In a survey drone the camera lies face down on a removable belly bay. This flat part is the bay's structure: the camera stands on it and it hangs from the cabin floor.

Datum: middle of the bay; x forward, y left.

- Bay opening: 98 × 120 mm, x by y.
- Floor nuts: M3 at x ±40, y ±48.
- Camera: 63 × 110 mm; lens 60 mm across, centred at y 15, passing downward.
- Two 3 mm thick upright cheeks, centred at x -33 and +33.2. Each has two hooked feet: 5 mm necks at y -9.5 and 34.5, with toes reaching 3.5 mm further right. They drop in 3.7 mm to the left, then slide right.
- A 20 mm strap goes round camera and plate at y -29.
- Soft strips lie under the camera's ends, at y ±50.
- Load: 600 g camera at 3 g, 18 N.
- A foam cover is bonded underneath.
- 2,000 a year.

Everything here is a flat pattern of holes with a light load, so 3 mm plywood cut by laser does it with no tooling. It also bonds well to foam.

The plate is 90 × 117 mm, clear of the opening on all sides. It carries the camera to four 3.4 mm screw holes. Even if all 18 N pressed at mid-span, the plate would see 9 N × 46 mm over a 29 × 3 mm section beside the lens hole, about 10 MPa. In fact the soft strips sit almost in line with the screws, so the real figure is lower.

The lens hole is 64 mm, 2 mm clear all round, so no landing load reaches the glass. The cheeks' slots are 10.2 × 3.2 mm, long enough for the 8.5 mm feet to drop in before they slide under the plate. Two closed slots, 24 × 3 mm, take the strap right beside the camera's body; being closed, they keep it in place while the bay is off. There is also a rounded window, 44 × 19 mm, beside the lens.

The part in CadQuery (millimetres):

```python
"""Camera plate. x counts from the wing's leading edge, so the middle of the bay is at x -62; the underside is at z 0."""

import cadquery as cq

LEFT, RIGHT = 1, -1
SIDES = (RIGHT, LEFT)
PLY = 3  # plywood thickness
GLUE = 0.1  # play added on each side of the cheeks' slots, which stay free of glue
CAMERA_X, CAMERA, LENS_Y = -62, (63, 110, 36), 15  # it lies across the cabin at the balance point, so its weight doesn't change the trim
BELLY_BAY = (CAMERA_X - 49, CAMERA_X + 49, 60)  # the camera bay's opening: x to x, half width
LENS_D = 60
BELLY_SCREWS = [(x, y) for x in (BELLY_BAY[0] + 9, BELLY_BAY[1] - 9) for y in (-48, 48)]
BELLY_PLATE = (BELLY_BAY[0] + 4, BELLY_BAY[1] - 4, BELLY_BAY[2] - 1.5)  # x to x, half width
STRAP_W = 20
CAMERA_STRAP_Y = -29
CRADLE_X = (CAMERA_X - CAMERA[0] / 2 - PLY, CAMERA_X + CAMERA[0] / 2 + 0.2)  # rear faces of the cradle's two cheeks
CRADLE_SIDE, CRADLE_TAB = [(27, 0), (27, 8, 3), (10, 33, 6)], 10  # a cheek: y from the lens's axis, z from the plate's top, corner radius; the slot under each end


def oblong(u0, u1, v0, v1, radius):
    """A plywood panel with rounded corners, from u0 to u1 along x and v0 to v1 along y."""
    return (
        cq.Workplane("XY")
        .center((u0 + u1) / 2, (v0 + v1) / 2)
        .rect(u1 - u0, v1 - v0)
        .extrude(PLY)
        .edges("|Z")
        .fillet(radius)
    )


def slots(places, along, across):
    return cq.Workplane("XY").pushPoints(places).rect(along + 2 * GLUE, across + 2 * GLUE).extrude(PLY)


rear, front, half = BELLY_PLATE
straps = [(CAMERA_X + way * (CAMERA[0] / 2 + 1), CAMERA_STRAP_Y) for way in (-1, 1)]
cheeks = [(x + PLY / 2, LENS_Y + side * (CRADLE_SIDE[0][0] - CRADLE_TAB / 2)) for x in CRADLE_X for side in SIDES]

plate = (
    oblong(rear, front, -half, half, 4)
    .cut(cq.Workplane("XY").center(CAMERA_X, LENS_Y).circle(LENS_D / 2 + 2).extrude(PLY))
    .cut(oblong(CAMERA_X - 22, CAMERA_X + 22, -43, -24, 4))
    .cut(cq.Workplane("XY").pushPoints(straps).slot2D(STRAP_W + 4, 3, 90).extrude(PLY))  # for the strap
    .cut(slots(cheeks, PLY, CRADLE_TAB))
    .cut(cq.Workplane("XY").pushPoints(BELLY_SCREWS).circle(1.7).extrude(PLY))
)

result = plate
```
